- Job: stands on a laboratory bench and keeps a heavy glass vacuum basin from sliding or being knocked directly at its foot.
- Basin: 4.2 kg, 295 x 93 mm at its foot, widening by 0.5° a side to 298 x 96 at its rim, 171 mm up. Its upright corners are rounded by more than 10 mm.
- A round fitting of 31 mm diameter sticks out of the basin's front wall. Its axis is 38 mm above the basin's underside, and nothing may touch it.
- The basin is lifted straight out for washing.
- Load: about 6 kg in all, plus sideways pushes when a hose is fitted.
- Splashes of water, alcohols and acetonitrile; 5 to 40 °C.
- Bench space: 360 mm long at most.
- 1,000 a year, from a shop that can't pay for a mould of this length.

The basin needs a low pocket with a broad footing, and a mould is ruled out. I mill the base from inch PP plate in one set-up, faced to 23 mm. PP stands the splashes.

The pocket is 298 x 96 mm, the basin's size at its rim. The glass's own draft then gives about 1.3 mm of play a side at the pocket's mouth, so the basin drops in without a separate fit. A 5 mm floor stays under the glass.

The walls rise 18 mm round the basin. The fitting's underside is 38 - 15.5 = 22.5 mm up, so 4.5 mm stays clear. The long walls are 10.5 mm thick and bring the footing to 117 mm wide. The pocket's corners have a 3.5 mm radius for the end mill, and the glass's rounder corners clear them. Four ears bring the length to 322 mm. The outer top edge is rounded by 1.5 mm for the hands.

The part in build123d (millimetres):

```python
"""Base."""

from build123d import *

BASIN_L = 298
BASIN_W = 96
SLAB_L, SLAB_W, SLAB_ROUND = 322, 117, 1.5
EAR_W, EAR_OUT, EAR_RUN, EAR_R, EAR_BLEND = 10, 7.5, 6, 5, 8
BASE_T = 23
BASE_FLOOR = 5
TRAY_L, TRAY_W, TRAY_R = BASIN_L, BASIN_W, 3.5  # the draft of the glass gives the play


def slab_outline():
    x, y = SLAB_L / 2, SLAB_W / 2
    ear = [(x - EAR_OUT, y - EAR_W - EAR_RUN), (x, y - EAR_W), (x, y)]
    end = [(u, -v) for u, v in reversed(ear)] + ear
    with BuildSketch() as outline:
        Polygon(*end, *[(-u, -v) for u, v in end], align=None)
        fillet([v for v in outline.vertices() if abs(v.X) > x - 1], EAR_R)
        fillet([v for v in outline.vertices() if abs(v.Y) < y - EAR_W - EAR_RUN + 1], EAR_BLEND)
    return outline.sketch


with BuildPart() as base:
    extrude(slab_outline(), amount=BASE_T, dir=(0, 0, 1))
    fillet(base.edges().group_by(Axis.Z)[-1], SLAB_ROUND)
    with BuildSketch(Plane.XY.offset(BASE_FLOOR)):
        RectangleRounded(TRAY_L, TRAY_W, TRAY_R)
    extrude(amount=BASE_T, mode=Mode.SUBTRACT)

result = base.part
```
